- Body of a robot's two-jaw pneumatic gripper, 8 bar; 1,000 a year.
- Datum: middle of base, Z up. Side A follows; side B is A turned half round.
- Jaw: T-shaped, foot 20x8.95, neck 10.35, centred Y −19.2, sole Z 33. Slides within X −92 to 100, play under 0.05, lifts with 1,500 N.
- Driver: 10 wide, from Z 12 up, X −101.5 to −12.
- Piston: 25 bore, Z 18, X 0 to 92. Gland: M16x1, 20 mm seat, shoulder X −6.8. Cap: 26 mm, X 93 to 97.4, 27 mm circlip.
- Pinion: 22x8, Z 33.6, on central 6 mm pin; M23x0.75 cover, 24.45 head.
- Robot plate: M6, or M5 from above; 9 mm sleeves; X ±30, ±50.
- M5 air ports on +Y side and in base; size 8 T-slot switches beside cylinders.
- Stroke reducer, +X end, M5: Y ±33, Z 30; Y 0, Z 18 and 38.5.
- Drilling: ten diameters at most.

Pressure, guides and gear all meet in this body, so it is one piece of 6061-T6, milled from flat bar and anodised as a sliding surface for the greased jaws.

- The T-slots are 10.4 and 20.4 wide and 9 high. The 0.05 fit loses 0.02 to the anodising. Lips 7 thick hold the jaws down.
- Each driver's channel lies in the half opposite its own cylinder, so the bore stays closed. The skin between cylinder and slot is 2.5 mm thick, and 2.0 at the cap seat: 0.8 × 26 / (2 × 2.0) = 5.2 MPa at 8 bar.
- Bore, cap seat and mouth step from 25 to 26 to 27, with 20° cones that lead the seals in.
- Closing air has to reach both ends, beyond a ten-diameter drill. Most of its way is a 3 mm trench in the base, with seats for welded lids; short drillings make up the rest.
- One cross drilling at mid-length joins both rod-end chambers. From the −Y side to the far bore is 47 mm, which would be 11 diameters of the 4.2 mm drill for an M5 plug, over the limit of ten. So the drilling is 5.1 mm, 47 / 5.1 = 9.2 diameters, and an M6 x 5 set screw plugs it. The plug's thread leaves 0.8 mm to the undercut of the switch groove below it; its seat lies deeper than the groove.
- Counterbores 25 deep take the heads of M5 screws, which pass down through the M6 mounting threads.

The part in FreeCAD (millimetres):

```python
"""Housing."""

import FreeCAD as App
import Part
from FreeCAD import Vector
from math import asin, cos, degrees, radians, sin, tan

EDGE = 0.3  # edge break and lead-in
DRILL_POINT, JIG_POINT, FLAT_POINT = 140, 118, 180  # carbide, high-speed steel and flat-bottom drills
TAP_DRILL = {4: 3.3, 5: 4.2, 6: 5.1}  # 5.1 lets an M5 screw pass through the M6 thread
LENGTH, WIDTH, HEIGHT = 206, 80, 49
END_BULGE, CORNER_R, RIM_R = 4.8, 1.5, 1
JAW_Y = 19.2
NECK_W, SLOT_W, SLOT_Z, SLOT_H = 10.4, 20.4, 33, 9
CHANNEL_Z = 11
CHANNEL_END, CHANNEL_R = -9.5, 3.2  # the driver stays clear of this end and its round corners when the buffer gives
MOUNT_XS = (-50, -30, 30, 50)
MOUNT_CBORE_D = 10.2
MOUNT_CBORE_DEPTH, MOUNT_THREAD = 25, 14  # M5 screws from above or M6 from below
END_HOLES = ((-33, 30), (33, 30), (0, 18), (0, 38.5))  # y, z: M5 for a stroke reducer on the +X end
END_THREAD, END_DRILLED = 10, 13
GROOVES = {-1: (11,), 1: (11, 25)}  # side: heights
GROOVE_X, GROOVE_ENTRY_D = 37.2, 6.6
GROOVE_W, GROOVE_DEPTH = 5.2, 4.5
UNDERCUT_W, UNDERCUT_H, GROOVE_LIP = 6.4, 2.5, 1
AXIS_Z, BORE_D, MOUTH_D = 18, 25, 27
SEAT_D, SEAT_X, SEAL_LEAD = 26, 91.3, 20
LEAD_STEP = (SEAT_D - BORE_D) / 2
LEAD_L = LEAD_STEP / tan(radians(SEAL_LEAD))
FLOOR_X = -3
GLAND_D, GLAND_X = 20, -6.8  # H7 seat and shoulder for the gland ring
GLAND_THREAD, GLAND_PITCH, GLAND_TAPPED_X, GLAND_DRILLED_X = 16, 1, -14.2, -16  # M16 x 1, out into the channel
CAP_FACE_X = 97.4
CLIP_GROOVE_D, CLIP_GROOVE_W, CLIP_T = 28.4, 1.3, 1.2  # DIN 472, 27 x 1.2
CLIP_GROOVE_X = CAP_FACE_X + CLIP_T - CLIP_GROOVE_W
OPEN_PORT_X, CLOSE_PORT_X = 0, 19.7
PORT_FULL_THREAD, PORT_DRILLED = 4.5, 9  # M5 ports of ISO 16030, for fittings with studs up to 4 long
THROTTLE_D, PORT_FLOOR = 1.5, 7.5  # a drilled throttle behind each of the four ports limits the jaws' speed
SIDE_PORTS = ((OPEN_PORT_X, PORT_FLOOR), (CLOSE_PORT_X, PORT_DRILLED))  # x, depth
GALLERY_Y, GALLERY_Z = 32.5, 5
BRANCH_D, BRANCH_ANGLE, BRANCH_RUN = 2.5, 60, 13  # two branches lead down to the gallery from between the closing ports' throttles
BRANCH_L = BRANCH_RUN / sin(radians(BRANCH_ANGLE))
FEED_X, FEED_B_Z = 93, 4
FEED_STOP = 7.5  # each feed ends this far short of its cylinder's axis
INLET_D, INLET_W, INLET_OFFSET, INLET_ANGLE = 16, 2, 9, -55  # pocket from the foot of the cap seat to the feed
BASE_PORTS = ((OPEN_PORT_X, 0), (CLOSE_PORT_X, GALLERY_Y))
PLUG_SINK, END_PLUG_SINK = 0.1, 0.4
PLUG_L, PLUG_POINT, PLUG_TAPER = 4, 0.5, 1.8  # each plug seats in the taper that a form C tap leaves, short of every air way
PLUG_THREAD, PORT_THREAD = PLUG_L - PLUG_POINT + PLUG_TAPER, PORT_FULL_THREAD + PLUG_TAPER
CROSS_PLUG_D, CROSS_PLUG_L, CROSS_PLUG_TAPER = 6, 5, 2.25  # M6, so that its drill reaches the far bore within ten diameters
CROSS_PLUG_THREAD = CROSS_PLUG_L - PLUG_POINT + CROSS_PLUG_TAPER
GREASE_X = -17
GREASE_DRILLED, DUCT_D, DUCT_X, DUCT_Z, DUCT_H = 13, 14, -9.2, 36.5, 2  # grease way to the pinion
TRENCH_W, SHORT_TRENCH = 3, 36  # lengths are from centre to centre
LID_W, LID_T, LID_PLAY = 6.5, 1.2, 0.1
TRENCH_X = CLOSE_PORT_X + BRANCH_RUN + SHORT_TRENCH
TRENCH_Y = FEED_STOP + TRENCH_W / 2 - JAW_Y + SHORT_TRENCH
LONG_TRENCH = TRENCH_X + CLOSE_PORT_X - BRANCH_RUN
TRENCHES = ((-TRENCH_X, GALLERY_Y, 0, LONG_TRENCH), (TRENCH_X, GALLERY_Y, 180, SHORT_TRENCH), (FEED_X, TRENCH_Y, -90, SHORT_TRENCH))  # x, y, heading, length
BASE_SLEEVE = (9, 6.4, 4, 2.1)
AXLE_D = 6
AXLE_Z = 26
AXLE_PRESS = 0.02
COVER_SEAT_D = 24.5
COVER_TOP = 48.7
COVER_THREAD = 23
COVER_TAPPED = 8
POCKET_D = 22.3
COVER_HEAD = 1.5
COVER_SEAT_Z = COVER_TOP - COVER_HEAD
END_R = ((WIDTH / 2) ** 2 + END_BULGE ** 2) / (2 * END_BULGE)


def end_x(y):
    """X of the housing's curved end at y."""
    return LENGTH / 2 - END_R + (END_R ** 2 - y ** 2) ** 0.5


def point_length(d, point=DRILL_POINT):
    """How far a drill's tip runs ahead of its full diameter."""
    return d / 2 / tan(radians(point / 2))


def polar(r, angle):
    return r * cos(radians(angle)), r * sin(radians(angle))


def mouth(at, out):
    """The place of a hole or plug on a face that looks toward out."""
    z_dir = Vector(*out)
    x_dir = Vector(-z_dir.z, 0, z_dir.x + z_dir.y)
    return App.Placement(Vector(*at), App.Rotation(x_dir, z_dir.cross(x_dir), z_dir, "ZXY"))


def placed(shape, place):
    return shape.transformed(place.toMatrix())


END_PLUGS = [((s * end_x(GALLERY_Y), GALLERY_Y, GALLERY_Z), (s, 0, 0), END_PLUG_SINK, end_x(GALLERY_Y) - TRENCH_X - EDGE) for s in (1, -1)]
FEED_A_PLUG = ((FEED_X, WIDTH / 2, GALLERY_Z), (0, 1, 0), PLUG_SINK, WIDTH / 2 - TRENCH_Y - EDGE)
FEED_B_PLUG = ((-FEED_X, WIDTH / 2, FEED_B_Z), (0, 1, 0), PLUG_SINK, PORT_DRILLED)
BASE_PLUGS = [((x, y, 0), (0, 0, -1), PLUG_SINK, PORT_FLOOR) for x, y in BASE_PORTS]
CROSS_PLUG = ((OPEN_PORT_X, -WIDTH / 2, AXIS_Z), (0, -1, 0), PLUG_SINK, PORT_DRILLED, CROSS_PLUG_D, CROSS_PLUG_THREAD, CROSS_PLUG_TAPER)
GREASE_PLUG = ((GREASE_X, 0, HEIGHT), (0, 0, 1), PLUG_SINK, GREASE_DRILLED)
AIR_PLUGS = [*END_PLUGS, FEED_B_PLUG, *BASE_PLUGS, CROSS_PLUG, FEED_A_PLUG]
PLUGS = [*AIR_PLUGS, GREASE_PLUG]
FEED_B_DEPTH = WIDTH / 2 - JAW_Y - FEED_STOP
INLET_Y, INLET_Z = polar(INLET_OFFSET, INLET_ANGLE)


def round_piece(*points):
    """A round piece from (radius, z) corners, revolved about Z."""
    corners = [Vector(r, 0, z) for r, z in points]
    section = Part.Face(Part.makePolygon(corners + corners[:1]))
    return section.revolve(Vector(0, 0, 0), Vector(0, 0, 1), 360)


def drilled(d, depth, point=DRILL_POINT):
    """The room of a drilled hole, down from z = 0."""
    return round_piece((0, 1), (d / 2, 1), (d / 2, -depth), (0, -depth - point_length(d, point)))


def tapped(d, thread, depth, point=DRILL_POINT):
    """The room of a blind tapped hole, down from z = 0."""
    drill = TAP_DRILL[d]
    return round_piece((0, 1), (d / 2, 1), (d / 2, -thread), (drill / 2, -thread),
                       (drill / 2, -depth), (0, -depth - point_length(drill, point)))


def plug_hole(sink, depth, d=5, thread=PLUG_THREAD, taper=PLUG_TAPER):
    """The room of a tapped hole, M5 unless told, that stops its plug so far below z = 0."""
    end = sink + thread
    drill = TAP_DRILL[d]
    return round_piece((0, 1), (d / 2, 1), (d / 2, taper - end), (drill / 2, -end),
                       (drill / 2, -depth), (0, -depth - point_length(drill)))


def housing_plan():
    """The housing seen from above: straight sides and convex ends."""
    # centre of a round corner, and where it runs into the convex end
    y = WIDTH / 2 - CORNER_R
    x = LENGTH / 2 - END_R + ((END_R - CORNER_R) ** 2 - y ** 2) ** 0.5
    turn = degrees(asin(y / (END_R - CORNER_R)))
    foot_x, foot_y = polar(CORNER_R, turn)
    mid_x, mid_y = polar(CORNER_R, (turn + 90) / 2)
    half = ((x, -WIDTH / 2), (x + mid_x, -y - mid_y), (x + foot_x, -y - foot_y), (LENGTH / 2, 0),
            (x + foot_x, y + foot_y), (x + mid_x, y + mid_y), (x, WIDTH / 2), (-x, WIDTH / 2))
    edges = []
    for s in (1, -1):
        p = [Vector(s * px, s * py, 0) for px, py in half]
        edges += [
            Part.Arc(p[0], p[1], p[2]).toShape(),
            Part.Arc(p[2], p[3], p[4]).toShape(),
            Part.Arc(p[4], p[5], p[6]).toShape(),
            Part.LineSegment(p[6], p[7]).toShape(),
        ]
    return Part.Face(Part.Wire(edges))


def cylinder_room():
    """Gland thread and seat, bore, cap seat, circlip groove and mouth, along Z."""
    def lead_in(d, x):
        return (d / 2, x - LEAD_L), (d / 2 + LEAD_STEP, x)

    core = (GLAND_THREAD - GLAND_PITCH) / 2
    groove_end = CLIP_GROOVE_X + CLIP_GROOVE_W
    return round_piece(
        (0, GLAND_DRILLED_X), (core, GLAND_DRILLED_X), (core, GLAND_TAPPED_X), (GLAND_THREAD / 2, GLAND_TAPPED_X),
        (GLAND_THREAD / 2, GLAND_X), (GLAND_D / 2, GLAND_X), *lead_in(GLAND_D, FLOOR_X), (BORE_D / 2, FLOOR_X),
        *lead_in(BORE_D, SEAT_X), *lead_in(SEAT_D, CLIP_GROOVE_X),
        (CLIP_GROOVE_D / 2, CLIP_GROOVE_X), (CLIP_GROOVE_D / 2, groove_end), (MOUTH_D / 2, groove_end),
        (MOUTH_D / 2, LENGTH / 2), (0, LENGTH / 2))


def drive_room():
    """T-slot, driver channel and cylinder of side A."""
    half = [(SLOT_W / 2, SLOT_Z), (SLOT_W / 2, SLOT_Z + SLOT_H), (NECK_W / 2, SLOT_Z + SLOT_H),
            (NECK_W / 2, HEIGHT - EDGE), (NECK_W / 2 + 2 * EDGE, HEIGHT + EDGE)]
    outline = half + [(-y, z) for y, z in reversed(half)]
    corners = [Vector(-LENGTH / 2, y - JAW_Y, z) for y, z in outline]
    slot = Part.Face(Part.makePolygon(corners + corners[:1])).extrude(Vector(LENGTH, 0, 0))

    channel = Part.makeBox(LENGTH / 2, NECK_W, SLOT_Z - CHANNEL_Z,
                           Vector(CHANNEL_END - LENGTH / 2, -JAW_Y - NECK_W / 2, CHANNEL_Z))
    channel = channel.makeFillet(CHANNEL_R, [e for e in channel.Edges if e.BoundBox.ZLength > 1])

    along_x = App.Rotation(Vector(0, 1, 0), 90) * App.Rotation(Vector(0, 0, 1), 180)
    cylinder = placed(cylinder_room(), App.Placement(Vector(0, -JAW_Y, AXIS_Z), along_x))
    return slot.fuse(channel).fuse(cylinder).removeSplitter()


def switch_groove():
    """A switch groove below z = 0, from its entry hole along +X."""
    run = LENGTH / 2 + GROOVE_X
    entry = Part.makeCylinder(GROOVE_ENTRY_D / 2, GROOVE_DEPTH, Vector(0, 0, -GROOVE_DEPTH))
    groove = Part.makeBox(run, GROOVE_W, GROOVE_DEPTH, Vector(0, -GROOVE_W / 2, -GROOVE_DEPTH))
    undercut = Part.makeBox(run, UNDERCUT_W, UNDERCUT_H, Vector(0, -UNDERCUT_W / 2, -GROOVE_LIP - UNDERCUT_H))
    return entry.fuse(groove).fuse(undercut).removeSplitter()


def round_slot(length, r, height):
    """A slot with round ends along +X, up from z = 0."""
    return Part.Face(Part.Wire([
        Part.LineSegment(Vector(0, -r, 0), Vector(length, -r, 0)).toShape(),
        Part.Arc(Vector(length, -r, 0), Vector(length + r, 0, 0), Vector(length, r, 0)).toShape(),
        Part.LineSegment(Vector(length, r, 0), Vector(0, r, 0)).toShape(),
        Part.Arc(Vector(0, r, 0), Vector(-r, 0, 0), Vector(0, -r, 0)).toShape(),
    ])).extrude(Vector(0, 0, height))


def trench(length):
    """A round-bottomed air way along +X, with the seat of its lid on z = 0."""
    r = TRENCH_W / 2
    mid, _ = polar(r, 45)
    start, end = Vector(-r, 0, GALLERY_Z), Vector(length + r, 0, GALLERY_Z)
    near, far = Vector(0, r, GALLERY_Z), Vector(length, r, GALLERY_Z)
    half = Part.Face(Part.Wire([
        Part.LineSegment(start, end).toShape(),
        Part.Arc(end, Vector(length + mid, mid, GALLERY_Z), far).toShape(),
        Part.LineSegment(far, near).toShape(),
        Part.Arc(near, Vector(-mid, mid, GALLERY_Z), start).toShape(),
    ]))
    bottom = half.revolve(Vector(0, 0, GALLERY_Z), Vector(1, 0, 0), 180)
    way = round_slot(length, r, GALLERY_Z)
    seat = round_slot(length, (LID_W + LID_PLAY) / 2, LID_T)
    return way.fuse(bottom).fuse(seat).removeSplitter()


def branch_place(s):
    """The foot of a branch at the gallery's inner end; it looks away from the closing port."""
    down, along = polar(1, BRANCH_ANGLE)
    return mouth((CLOSE_PORT_X + s * BRANCH_RUN, GALLERY_Y, GALLERY_Z), (s * along, 0, -down))


housing = housing_plan().extrude(Vector(0, 0, HEIGHT))
rims = [e for e in housing.Edges if abs(e.CenterOfMass.z - HEIGHT / 2) > 1]
housing = housing.makeFillet(RIM_R, rims)
drive = drive_room()
housing = housing.cut([drive, drive.rotated(Vector(0, 0, 0), Vector(0, 0, 1), 180)])
mouth_edges = [e for e in housing.Edges if isinstance(e.Curve, Part.BSplineCurve)
               and abs(e.CenterOfMass.x) > CAP_FACE_X and e.CenterOfMass.z < SLOT_Z]
housing = housing.makeChamfer(EDGE, mouth_edges)

# cover seat and thread, pinion pocket, axle seat and grease way
for r, z in (
    (COVER_SEAT_D / 2, COVER_SEAT_Z),
    (COVER_THREAD / 2, HEIGHT - COVER_TAPPED),
    (POCKET_D / 2, SLOT_Z),
    ((AXLE_D - AXLE_PRESS) / 2, AXLE_Z),
):
    housing = housing.cut(Part.makeCylinder(r, HEIGHT - z, Vector(0, 0, z)))
housing = housing.cut(Part.makeCylinder(DUCT_D / 2, DUCT_H, Vector(DUCT_X, 0, DUCT_Z)))

# mounting holes with seats for 9 mm centring sleeves
for x in MOUNT_XS:
    housing = housing.cut(Part.makeCylinder(TAP_DRILL[6] / 2, HEIGHT, Vector(x, 0, 0)))
    housing = housing.cut(Part.makeCylinder(MOUNT_CBORE_D / 2, MOUNT_CBORE_DEPTH, Vector(x, 0, HEIGHT - MOUNT_CBORE_DEPTH)))
    housing = housing.cut(Part.makeCylinder(6 / 2, MOUNT_THREAD, Vector(x, 0, 0)))
    housing = housing.cut(Part.makeCylinder(BASE_SLEEVE[0] / 2, BASE_SLEEVE[3], Vector(x, 0, 0)))
for y, z in END_HOLES:
    housing = housing.cut(placed(tapped(5, END_THREAD, END_DRILLED), mouth((end_x(y), y, z), (1, 0, 0))))

for s, zs in GROOVES.items():
    turn = App.Rotation(Vector(-s, 0, 0), Vector(0, 0, 1), Vector(0, s, 0), "ZXY")
    for z in zs:
        housing = housing.cut(placed(switch_groove(), App.Placement(Vector(s * GROOVE_X, s * WIDTH / 2, z), turn)))

# ports and plug threads
for x, depth in SIDE_PORTS:
    housing = housing.cut(placed(tapped(5, PORT_THREAD, depth, FLAT_POINT), mouth((x, WIDTH / 2, AXIS_Z), (0, 1, 0))))
for at, out, sink, depth, *size in PLUGS:
    housing = housing.cut(placed(plug_hole(sink, depth, *size), mouth(at, out)))

# opening air: a throttle in the port's floor, and a cross drilling that joins both rod-end chambers
housing = housing.cut(placed(drilled(THROTTLE_D, PORT_DRILLED, JIG_POINT), mouth((OPEN_PORT_X, WIDTH / 2, AXIS_Z), (0, 1, 0))))
housing = housing.cut(Part.makeCylinder(TAP_DRILL[CROSS_PLUG_D] / 2, 2 * JAW_Y, Vector(OPEN_PORT_X, -JAW_Y, AXIS_Z), Vector(0, 1, 0)))

# closing air: branches, gallery, feeds, and an inlet to each cap-end chamber
for s in (1, -1):
    housing = housing.cut(placed(drilled(BRANCH_D, BRANCH_L, JIG_POINT), branch_place(s)))
for x, y, heading, length in TRENCHES:
    housing = housing.cut(placed(trench(length), App.Placement(Vector(x, y, 0), App.Rotation(Vector(0, 0, 1), heading))))
housing = housing.cut(placed(drilled(TRENCH_W, FEED_B_DEPTH), mouth(*FEED_B_PLUG[:2])))
for s in (1, -1):
    foot = Vector(s * SEAT_X, INLET_Y - s * JAW_Y, AXIS_Z + INLET_Z)
    housing = housing.cut(Part.makeCylinder(INLET_D / 2, INLET_W, foot, Vector(s, 0, 0)))

# throttles from the base ports up to the side ports' level
for at, out, _, _ in BASE_PLUGS:
    housing = housing.cut(placed(drilled(THROTTLE_D, AXIS_Z, JIG_POINT), mouth(at, out)))

result = housing.removeSplitter()
Part.show(result)
```
